- Encloses a servo motor's encoder against dust and splashes (IP55).
- Datum: motor axis and the metal bracket's rear face, z rearwards; seen from behind, x right, y up.
- Bracket: 27.7 mm square, M2 threads at (11.7, 11.7) and (-11.7, -11.7). A 1 mm rubber gasket lies on it and should be squeezed by about a quarter.
- Encoder foot: 25 mm square, 2.7 mm high; it locates the cover sideways. Its two corners at the M2 threads are cut away, to 2.8 mm from the screws' axes.
- Boards: 24.2 mm square, up to z 16, with the same two corners cut away to 3.1 mm from the screws' axes. A socket on top reaches z 18.9 at x -3 and opens upwards at y 8.8; the cover slides on with its plug mated.
- That plug, 6 x 2.8 mm in section, first passes in through the top.
- A cap with an 18 mm square gasket sits on top at y 14, held by M2 screws at x 2 and -9, z 22, and is removed for service.
- Room: 32 mm square, up to z 31.
- 20,000 a year.

At 20,000 a year a mould pays, and glass-filled, flame-retardant PBT gives a stiff 1.4 mm wall. The shell is 28 mm square and ends at z 25.

Two corner feet, 0.72 mm high, stand on the metal beside the gasket. They set its squeeze at 28 %, however hard the screws are tightened. Each M2 screw runs down a column to its foot, so the load goes straight through. The long holes are cored by two tapered pins that meet at a 2.3 mm waist. Notches in the rear corners sink the heads.

The top has a level seat for the cap, since the drafted wall would tilt it. A slide forms the 9.5 x 4.8 mm window for the plug and two holes, 3 mm wide and 4.5 mm deep, for brass inserts, because the cap comes off for service. The insert bosses begin at z 19.5, 0.6 mm behind the socket, so the cover passes the mated plug.

CAD program (build123d, mm):

```python
"""Encoder cover.

z = 0 is the cover's rim, 0.72 behind the bracket's rear face; x and y are the brief's.
LENGTH and the sizes that end in _Z count from the motor's mounting face, 29 in front of the bracket's rear face.
"""

import functools
import math
from build123d import *

SIDE = 28
HALF = SIDE / 2
LENGTH = 54  # behind the mounting face
FLANGE_T = 5
FRAME_L = 19.5
BRACKET_T = 4.5
GASKET_GAP = 0.72  # the feet stop the squeeze here
FRAME_Z = FLANGE_T
BRACKET_Z = FRAME_Z + FRAME_L
GASKET_Z = BRACKET_Z + BRACKET_T
COVER_Z = GASKET_Z + GASKET_GAP
CORE_DRAFT = 3  # of the window
PIN_DRAFT = 0.6
INSIDE_R = 0.3  # where a moulded wall meets its roof
MOUNT_PCD = 33
MOUNT = MOUNT_PCD / 2 * math.cos(math.radians(45))
MOUNT_AT = [(MOUNT, MOUNT), (-MOUNT, -MOUNT)]
M2_CLEAR = 2.3
SOCKET_X = -3
COVER_L = LENGTH - COVER_Z
COVER_WALL = 1.4
COVER_DRAFT = 0.5
COVER_CORNER_R = 1.2
COVER_EDGE_R = 0.6
COVER_SEAT_Z = 49  # floor of the screw notches
COVER_NOTCH_R = 2.6  # about the screw
COLUMN_R = 2.6
FOOT_R = 1.7
WINDOW_W, WINDOW_L, WINDOW_Z = 9.5, 4.8, 45.9  # the encoder lead's plug passes it
INSERT_D = 3
INSERT_HOLE_L, INSERT_BOSS_W, INSERT_BOSS_H = 4.5, 5, 5.5
COVER_PAD_W = 18
ENCODER_OFFSET = 3.5
CAP_PITCH = 11
CAP_AT = [(CAP_PITCH / 2, 0), (-CAP_PITCH / 2, 0)]
ENCODER_CAP_Z = 51


def lean(depth, draft):
    return depth * math.tan(math.radians(draft))


def section(points):
    """Half section of a round piece, from (radius, z) corners."""
    with BuildSketch(Plane.XZ) as half:
        Polygon(*points, align=None)
    return half.sketch


def corner_fields(radius):
    """The two mounting corners: all that lies outboard of a radius about their screws."""
    with BuildSketch() as fields:
        with PolarLocations((MOUNT - radius + HALF) * math.sqrt(2), 2, start_angle=45):
            RectangleRounded(SIDE, SIDE, radius, rotation=-45)
    return fields.sketch


def cored(d, low, high):
    """A long moulded hole from two tapered pins that meet at its waist."""
    waist, mouth = d / 2, d / 2 + lean((high - low) / 2, PIN_DRAFT)
    with BuildPart() as hole:
        revolve(section([(0, low), (mouth, low), (waist, (low + high) / 2), (mouth, high), (0, high)]), Axis.Z)
    return hole.part


@functools.cache
def cover_room():
    """The room inside the cover, which the mould's core forms"""
    inside, seat = SIDE - 2 * COVER_WALL, COVER_SEAT_Z - COVER_Z
    with BuildPart() as room:
        with BuildSketch() as outline:
            Rectangle(inside, inside)
            add(corner_fields(COLUMN_R), mode=Mode.SUBTRACT)
            fillet(outline.vertices().filter_by(lambda v: max(abs(v.X), abs(v.Y)) > inside / 2 - 0.01), 0.5)
        extrude(amount=COVER_L - COVER_WALL, taper=COVER_DRAFT)
        # Walls round the screw notches, and bosses for the inserts
        with BuildSketch(Plane.XY.offset(seat - COVER_WALL)):
            add(corner_fields(COVER_NOTCH_R + COVER_WALL))
        extrude(amount=COVER_L - seat, taper=-COVER_DRAFT, mode=Mode.SUBTRACT)
        front = ENCODER_CAP_Z - COVER_Z - INSERT_BOSS_W / 2
        with BuildSketch(Plane.XY.offset(front)):
            with Locations(*[(x - ENCODER_OFFSET, HALF) for x, _ in CAP_AT]):
                RectangleRounded(INSERT_BOSS_W, 2 * INSERT_BOSS_H, 0.8)
        extrude(amount=COVER_L - front, taper=-COVER_DRAFT, mode=Mode.SUBTRACT)
        fillet(room.edges().group_by(Axis.Z)[-1], INSIDE_R)
    return room.part


@functools.cache
def cover_top_holes():
    """Window and insert holes, which a slide forms"""
    top = Plane.XZ.offset(-HALF)
    with BuildPart() as holes:
        with BuildSketch(top):
            with Locations((SOCKET_X, WINDOW_Z - COVER_Z)):
                RectangleRounded(WINDOW_W, WINDOW_L, 0.5)
        extrude(amount=COVER_WALL + 0.4, taper=CORE_DRAFT)
        with BuildSketch(top):
            with Locations(*[(x - ENCODER_OFFSET, ENCODER_CAP_Z - COVER_Z) for x, _ in CAP_AT]):
                Circle(INSERT_D / 2)
        extrude(amount=INSERT_HOLE_L)
    return holes.part


seat = COVER_SEAT_Z - COVER_Z
with BuildPart() as cover:
    with BuildSketch():
        RectangleRounded(SIDE, SIDE, COVER_CORNER_R)
    extrude(amount=COVER_L, taper=COVER_DRAFT)
    fillet(cover.edges().group_by(Axis.Z)[-1], COVER_EDGE_R)
    # Level seat of the encoder cap
    with BuildSketch(Plane.XZ.offset(-HALF)):
        with Locations((-ENCODER_OFFSET, COVER_L / 2)):
            Trapezoid(COVER_PAD_W + 2 * lean(COVER_L, COVER_DRAFT), COVER_L, 90 - COVER_DRAFT)
    extrude(amount=1)
    # Feet that stand on the bracket beside the gasket
    with BuildSketch():
        RectangleRounded(SIDE, SIDE, COVER_CORNER_R)
        add(corner_fields(FOOT_R), mode=Mode.INTERSECT)
    extrude(amount=-GASKET_GAP)
    # Notches for the screws' heads
    with BuildSketch(Plane.XY.offset(seat)):
        add(corner_fields(COVER_NOTCH_R))
    extrude(amount=COVER_L - seat, taper=-COVER_DRAFT, mode=Mode.SUBTRACT)
    add(cover_room(), mode=Mode.SUBTRACT)
    add(cover_top_holes(), mode=Mode.SUBTRACT)
    with Locations(*MOUNT_AT):
        add(cored(M2_CLEAR, -GASKET_GAP, seat), mode=Mode.SUBTRACT)

result = cover.part
```
